Please design the conductor from the line terminal to the fixed contact, one per pole of a three-pole 40 A breaker; 300,000 a year. In mm, x runs from the contact's centre toward the terminal, z from the base's floor.

- Contact, 8 × 8: seat at z 11.5, in the notch of a 1 mm fibre sheet that ends at x 3 and is open toward +x.
- Insulating post below it, Ø4.4: x −0.8, top at z 9.
- M3 screw from behind: x 6.5, on the floor.
- Floor steps up to z 10 at x 18.4.
- Terminal collar, 14 long, opening 11.6 wide: M4 screw at x 31.8.
- Vent baffle stands on the conductor at x 21.9.

The moving arm lies in front of the contact and carries its current toward −x. A short circuit, up to 65 kA, must throw it off. The arc should then run toward +x.

Room starts at x −13.1 and is 18 wide, or 15.3 beyond the step. Stay under 2 A/mm² outside the terminal.

Besides carrying 40 A, this conductor has to repel the arm, and that decides its shape. The strip runs along the floor, turns back in a loop 11.5 mm high and passes under the contact toward the terminal. Its current there opposes the arm's, so a short circuit drives the two apart.

It is stamped in a progressive die from 2.5 mm copper, 14 mm wide, and silver plated for its clamped joint. The post passes through a 4.7 mm hole in the lower run and supports the upper run below the contact. That hole leaves the narrowest section outside the terminal: 40/((14 − 4.7) × 2.5) = 1.7 A/mm².

The upper run continues 6 mm past the contact, so the arc can move off the silver. At the step the strip rises to a tongue 10.8 mm wide and 14 mm long, which fits the collar. A clinch nut in the lower run takes the screw.

The model, in CadQuery:

```python
"""Line strap.

x runs from the breaker's load end and z from the panel behind it,
so the contact's centre is at x 111 and the base's floor at z 10.
"""

import cadquery as cq

HEIGHT = 152.4
JOINT = 56.5
FLOOR = 10
SHELF = 20
STRAP_T, STRAP_W, STRAP_R, TONGUE_W, TONGUE_L = 2.5, 14, 2, 10.8, 14
TERMINAL_X = 9.6
COLLAR_L = 14
TONGUE_X = TERMINAL_X - COLLAR_L / 2
CLINCH_D = 4.2
LOOP_X, LOOP_TOP, RUNNER_X, RISER_X = 98.2, 21.5, 121, 127.5
POST_X = 110.2
POST_D = 4.4
LINE_SCREW_X = 117.5


def both_sides(half):
    return half + [(x, -y) for x, y in reversed(half)]


TONGUE = [(TONGUE_X, TONGUE_W / 2), (TONGUE_X + TONGUE_L, TONGUE_W / 2), (TONGUE_X + TONGUE_L + 2, STRAP_W / 2)]

t, r, loop = STRAP_T, STRAP_R, (LOOP_TOP - FLOOR) / 2
centre_x, centre_z, end = LOOP_X + loop, FLOOR + loop, HEIGHT - TONGUE_X

strap = (
    cq.Workplane("XZ")
    .moveTo(RUNNER_X, LOOP_TOP)
    .lineTo(centre_x, LOOP_TOP)
    .threePointArc((LOOP_X, centre_z), (centre_x, FLOOR))
    .lineTo(RISER_X - t - r, FLOOR)
    .tangentArcPoint((RISER_X, FLOOR + t + r), relative=False)
    .lineTo(RISER_X, SHELF - r)
    .tangentArcPoint((RISER_X + r, SHELF), relative=False)
    .lineTo(end, SHELF)
    .lineTo(end, SHELF + t)
    .lineTo(RISER_X + r, SHELF + t)
    .tangentArcPoint((RISER_X - t, SHELF - r), relative=False)
    .lineTo(RISER_X - t, FLOOR + t + r)
    .tangentArcPoint((RISER_X - t - r, FLOOR + t), relative=False)
    .lineTo(centre_x, FLOOR + t)
    .threePointArc((LOOP_X + t, centre_z), (centre_x, LOOP_TOP - t))
    .lineTo(RUNNER_X, LOOP_TOP - t)
    .close()
    .extrude(STRAP_W / 2, both=True)
)

for x, d, z in (
    (POST_X, POST_D + 0.3, FLOOR),
    (LINE_SCREW_X, CLINCH_D, FLOOR),
    (HEIGHT - TERMINAL_X, 4.5, SHELF),
):
    strap = strap.cut(cq.Workplane("XY", origin=(x, 0, z)).circle(d / 2).extrude(t))

# The plan narrows to the tongue
plan = (
    cq.Workplane("XY")
    .polyline(both_sides([(HEIGHT - x, y) for x, y in TONGUE] + [(0, STRAP_W / 2)]))
    .close()
    .extrude(JOINT)
    .edges("|Z")
    .filter(lambda e: 1 < e.Center().x < end - 1)
    .fillet(1.3)
    .edges("|Z and >X")
    .fillet(1.5)
)

result = strap.intersect(plan)
```
